This hub joins a gearmotor to the link it turns in a desktop robot arm; 6,000 are needed a year, for dry rooms. Measured from the gearhead's face, the 6 mm shaft ends at 25 mm and has a 2 mm key from 6 to 24 mm, whose top lies 3.8 mm from the axis (angle 0), two 25 x 32 x 4 bearings sit at 5 to 9 and 13 to 17 mm in a 32 mm seat that ends at 19.8 mm, and a snap ring of 28.4 mm bore lies at 17 to 18.5 mm. The link rests at 25 mm with a 10.2 mm centre hole, M3 clearance holes at 80, 180 and 280 degrees and 3 mm dowel holes at 40 and 220 degrees, all on a 20 mm circle; a 3 mm stop pin must stand out to 18.5 mm radius at 130 degrees, 22 mm up, and the joint carries 4.5 N m of drive and 1.5 N m of tipping.

The hub has to centre on the shaft, carry two bearings and pass 4.5 N m to a link that fits one way only. I turn it from aluminium bar, so that journal, face and spigot run true, then broach the keyway. Beside the set screw's hole the key still bears on about 12 mm² at 3.3 mm radius: roughly 110 MPa, which 6061-T6 takes.

The journal is 25.01 mm, a light press fit. Its shoulder is 26.8 mm across, which holds the inner ring and clears the snap ring. The flange is only 29 mm across, so a sleeve can pass it in the 32 mm seat and push on the outer rings.

A 10 mm spigot guides the link on, and two dowels centre it and take the torque, about 225 N each. The three M3 holes are drilled through. An M4 set screw in the 6 mm flange presses on the key, and a blind radial hole holds the stop pin. Holes are made in a jig, and the hub is anodised.

The part in CadQuery (millimetres):

```python
"""Main hub."""

import math
import cadquery as cq

METAL_GRIP = 0.02  # a dowel's hole is this much smaller than the dowel
JOURNAL_GRIP = 0.01  # a turned journal is k5 in its bearing


def polar(radius, angle):
    return radius * math.cos(math.radians(angle)), radius * math.sin(math.radians(angle))


GEAR_SHAFT = 6
SHAFT_KEY = 2
KEYWAY = 4
MAIN_BEARING = (25, 32, 4)
SEAT_0, MAIN_SPACER = 5, (29, 31.8, 4)  # bore, outside, height
SEAT_1 = SEAT_0 + 2 * MAIN_BEARING[2] + MAIN_SPACER[2]
HUB_FACE, HUB_FLANGE_H, HUB_D, HUB_PCD, HUB_THREAD = 25, 6, 29, 20, 8
SPIGOT_D, SPIGOT_H = 10, 2
HUB_ANGLES = (80, 180, 280)  # uneven, so that a link fits one way only
DOWEL_D, DOWEL_L, DOWEL_PROUD, HUB_DOWELS = 3, 8, 2.8, (40, 220)
STOP_PIN_L, STOP_PIN_R, STOP_PIN_ANGLE = 10, 18.5, 130  # a dowel that stands out of the hub's flange


def hub_body(bearing, z0, z1, flange_d, flange_h, face):
    """Journal, shoulder, flange and spigot of a hub, with its bore and keyway."""
    journal, shoulder, bore, end = (bearing[0] + JOURNAL_GRIP) / 2, bearing[0] / 2 + 0.9, GEAR_SHAFT / 2, face + SPIGOT_H
    profile = [
        (bore, z0 + 0.4), (bore + 0.4, z0), (journal - 0.4, z0), (journal, z0 + 0.4),
        (journal, z1), (shoulder, z1), (shoulder, face - flange_h), (flange_d / 2, face - flange_h),
        (flange_d / 2, face - 0.3), (flange_d / 2 - 0.3, face), (SPIGOT_D / 2, face),
        (SPIGOT_D / 2, end - 0.4), (SPIGOT_D / 2 - 0.4, end), (bore, end),
    ]
    body = cq.Workplane("XZ").polyline(profile).close().revolve(360, (0, 0, 0), (0, 1, 0))
    keyway = cq.Workplane("XY", origin=(0, 0, z0)).box(KEYWAY, SHAFT_KEY, end - z0, centered=(False, True, False))
    return body.cut(keyway)


def pin_hole(depth):
    """A reamed hole for a dowel, down from the origin."""
    r = (DOWEL_D - METAL_GRIP) / 2
    return (
        cq.Workplane("XZ")
        .polyline([(0, -depth - 0.9), (r, -depth), (r, 1), (0, 1)])
        .close()
        .revolve(360, (0, 0, 0), (0, 1, 0))
    )


middle = HUB_FACE - HUB_FLANGE_H / 2
hub = hub_body(MAIN_BEARING, SEAT_0, SEAT_1, HUB_D, HUB_FLANGE_H, HUB_FACE)

# M3, in a hole drilled through
screws = [polar(HUB_PCD / 2, a) for a in HUB_ANGLES]
hub = hub.cut(cq.Workplane("XY").pushPoints(screws).circle(2.5 / 2).extrude(30))
hub = hub.cut(cq.Workplane("XY", origin=(0, 0, HUB_FACE - HUB_THREAD)).pushPoints(screws).circle(3 / 2).extrude(HUB_THREAD + 5))

# M4 set screw on the key
hub = hub.cut(cq.Workplane("YZ", origin=(0, 0, middle)).circle(4 / 2).extrude(20))

for a in HUB_DOWELS:
    hub = hub.cut(pin_hole(DOWEL_L - DOWEL_PROUD + 0.6).translate((*polar(HUB_PCD / 2, a), HUB_FACE)))

stop_pin_hole = (
    pin_hole(HUB_D / 2 + STOP_PIN_L - STOP_PIN_R + 0.6)
    .rotate((0, 0, 0), (0, 1, 0), 90)
    .translate((HUB_D / 2, 0, middle))
    .rotate((0, 0, 0), (0, 0, 1), STOP_PIN_ANGLE)
)
hub = hub.cut(stop_pin_hole)

result = hub
```
